In a quadcopter's outrunner motor, this part joins the spinning magnet ring to the shaft and carries the propeller, whose 14 mm hub is clamped on its top face. Measured down from that face on the axis: a 5.03 mm shaft seat ends at a 7 mm collar 4.5 mm down; the 34 mm steel ring begins at 6.5 mm, with a 32 mm counterbore 2.2 mm deep and a 1 mm wall, and a 31.2 mm bore below it; fourteen magnets, to be evenly spaced with 1.7 mm gaps, begin at 8.5 mm; and fixed coils reach up to 7 mm below the face, out to 12.3 mm radius. It passes 0.33 N m, runs at up to 32,800 rpm (unloaded, on a full 25.2 V battery) and must let cooling air reach the coils; 4,000 a year.

At 32,800 rpm everything must run true, so the shaft bore and the ring's spigot are turned in one holding. I choose 7075-T6 aluminium: it is light, and strong enough for thin spokes that also take crash blows.

The bore is 5.00 mm, a 0.03 mm press on the shaft. The spigot is 32.08 mm, a 0.08 mm press in the ring, with a reduced nose to lead it in. The fit puts roughly 130 MPa into both thin walls.

The cap is a shallow cone, hollow below, and clears the coils by about 1.3 mm. Nine windows between 7.5 and 15 mm radius let air through and leave spokes 1.5 mm wide. At 0.33 N m each spoke bends with about 12 N mm, or 19 MPa at its thin outer end. Window corners have 1.3 mm radii.

Fourteen milled teeth, 1.5 mm wide and 0.8 mm high, hang from the spigot and space the magnets.

The part in CadQuery (millimetres):

```python
"""Bell cap. Heights run up from the motor's mounting face; the top face is at z = 26."""

import math
import cadquery as cq

STATOR_H = 10
STATOR_Z = 7.5
BELL_D, RING_BORE, RING_Z, RING_H = 34, 32, 5.5, 14
POLES = 14
YOKE_BORE = 31.2
RING_TOP = RING_Z + RING_H
SPIGOT_Z = STATOR_Z + STATOR_H
SPIGOT_BORE = 30.2
RING_PRESS = 0.08
SPIGOT_NOSE = RING_BORE - 0.2  # the lead-in of the press fit
TOOTH_W, TOOTH_H, TOOTH_D = 1.5, 0.8, YOKE_BORE - 0.2  # teeth on the cap's spigot set the magnets' pitch
CAP_RIM, CAP_UNDER, CAP_TOP, CAP_SEAT_D = 20.8, 21.5, 26, 13
SPOKES, SPOKE_W, WINDOW_IN, WINDOW_OUT, WINDOW_R = 9, 1.5, 7.5, 15, 1.3
SHAFT_D = 5


def turned(points):
    """The half section (radius, height) of a round piece."""
    return cq.Workplane("XZ").polyline(points).close()


def cap_window():
    half = math.radians(180 / SPOKES)

    def corner(radius, side):
        angle = side * (half - math.asin(SPOKE_W / 2 / radius))
        return radius * math.cos(angle), radius * math.sin(angle)

    return (
        cq.Workplane("XY", origin=(0, 0, SPIGOT_Z))
        .moveTo(*corner(WINDOW_IN, -1))
        .lineTo(*corner(WINDOW_OUT, -1))
        .threePointArc((WINDOW_OUT, 0), corner(WINDOW_OUT, 1))
        .lineTo(*corner(WINDOW_IN, 1))
        .threePointArc((WINDOW_IN, 0), corner(WINDOW_IN, -1))
        .close()
        .extrude(CAP_TOP - SPIGOT_Z)
        .edges("|Z")
        .fillet(WINDOW_R)
    )


r, spigot, bore, edge = BELL_D / 2, (RING_BORE + RING_PRESS) / 2, SHAFT_D / 2, 0.3
cap = turned([
    (bore, CAP_UNDER + edge), (bore + edge, CAP_UNDER), (10, CAP_UNDER), (SPIGOT_BORE / 2, RING_TOP - 0.3), (SPIGOT_BORE / 2, SPIGOT_Z),
    (SPIGOT_NOSE / 2, SPIGOT_Z), (spigot, SPIGOT_Z + 2 * edge), (spigot, RING_TOP), (r, RING_TOP), (r, CAP_RIM - edge), (r - edge, CAP_RIM),
    (WINDOW_OUT + edge, CAP_RIM), (CAP_SEAT_D / 2 + 0.5, CAP_TOP - 0.5), (CAP_SEAT_D / 2, CAP_TOP), (bore, CAP_TOP),
]).revolve(360, (0, 0, 0), (0, 1, 0))

window = cap_window()
for i in range(SPOKES):
    cap = cap.cut(window.rotate((0, 0, 0), (0, 0, 1), i * 360 / SPOKES))

tooth_plane = cq.Workplane("XY", origin=(0, 0, SPIGOT_Z))
tooth_ring = tooth_plane.circle(TOOTH_D / 2).circle(SPIGOT_BORE / 2).extrude(-TOOTH_H)
teeth = (
    tooth_plane.polarArray(SPIGOT_BORE / 2, 0, 360, POLES)
    .rect(RING_BORE - SPIGOT_BORE, TOOTH_W)
    .extrude(-TOOTH_H)
    .intersect(tooth_ring)
)

result = cap.union(teeth)
```
